Wanted: the moving contact of a 125 A rotary switch. Two of them, face to face, bridge two fixed knives and share the current.
- Knives: 3 mm thick, tips 19 mm from the rotor's axis, 134 degrees apart. They may stand 0.5 mm out of line.
- Rotor pocket: floor on the axis, cap 10.3 mm above it on the knives' side. A key on the floor, at the axis, is 3.7 mm wide at its foot, 1.8 mm at its top and 1.25 mm high; it keeps the blade from sliding lengthwise, while the floor and the cap turn it.
- Off the knives, a pair closes to 2.6 mm.
- A spring presses each blade with 40 N, half at each knife.
- The blade wipes on sideways, greased, 8,000 times. One end leads with its inner edge, the other with its outer edge.
- Arc plates leave a free radius of 26.5 mm.
- 160,000 a year, all alike.

Copper carries the current and silver keeps the contact faces good. The blade is flat, so it is blanked from 2 mm strip, coined and plated. At 10 x 2 mm each blade carries 62.5 A at 3.1 A/mm2. The notch for the key leaves 8.5 mm of width, and 3.7 A/mm2 there.

The middle passes beside the axis and both arms sweep 23 degrees, so each points straight along its knife. They end at a radius of 25.5 mm, which laps the knives by 6.5 mm.

To get onto a knife the blade must ride up 0.2 mm, plus 0.5 mm if the knife is out of line. Bevels 0.9 mm deep at 18 degrees cover that. They start at a radius of 17 mm, inside the knives' tips, and run along both edges, because the two ends lead with different ones. A flat about 4.5 mm wide stays between them for the contact.

The part in CadQuery (millimetres):

```python
"""Contact blade."""

from math import cos, radians, sin, tan
import cadquery as cq

TERMINAL_AT = 101
STRAP_AT = -33
BLADE_R, BLADE_W, BLADE_T, BLADE_BEVEL = 25.5, 10, 2, (0.9, 18, 17)  # bevel: depth, angle, from this radius out
BLADE_SWEEP = 90 - (TERMINAL_AT - STRAP_AT) / 2


def polar(r, angle, aside=0):
    """The point r along a ray and aside to its left."""
    return r * cos(radians(angle)) - aside * sin(radians(angle)), r * sin(radians(angle)) + aside * cos(radians(angle))


def swept_strip(tip):
    """Outline of the blade: a notch for the rotor's key, and two arms that point away from the axis and end in tip."""
    heel, crook = ((v * cos(radians(BLADE_SWEEP)) - aside) / sin(radians(BLADE_SWEEP)) for v, aside in ((0, -BLADE_W / 2), (BLADE_W, BLADE_W / 2)))
    half = [(1, 1.5), (2.15, 0), (heel, 0), *tip, (crook, BLADE_W)]
    return [*half, *((-x, y) for x, y in reversed(half))]


BLADE_OUTLINE = swept_strip([polar(BLADE_R, BLADE_SWEEP, way * BLADE_W / 2) for way in (-1, 1)])


def blade_bevels():
    depth, angle, start = BLADE_BEVEL
    run = depth / tan(radians(angle))
    inner, outer = BLADE_W / 2 - run, BLADE_W / 2 + run
    arm = (
        cq.Workplane("YZ")
        .workplane(offset=start)
        .polyline([(inner, 0), (outer, 0), (outer, 2 * depth)]).close()
        .polyline([(-inner, 0), (-outer, 0), (-outer, 2 * depth)]).close()
        .extrude(BLADE_R + 1 - start)
        .rotate((0, 0, 0), (0, 0, 1), BLADE_SWEEP)
    )
    return arm.union(arm.mirror("YZ"))


def make_blade():
    """Moving contact, greased, and bevelled to ride onto the knives; its contact face lies at Z = 0, its edge on the pocket's floor at Y = 0"""
    return (
        cq.Workplane("XY")
        .polyline(BLADE_OUTLINE).close()
        .extrude(BLADE_T)
        # heels and crooks
        .edges("|Z").filter(lambda e: 5 < abs(e.Center().x) < 20).fillet(6)
        # tips
        .edges("|Z").filter(lambda e: abs(e.Center().x) > 20).fillet(3)
        .cut(blade_bevels())
    )


result = make_blade()
```
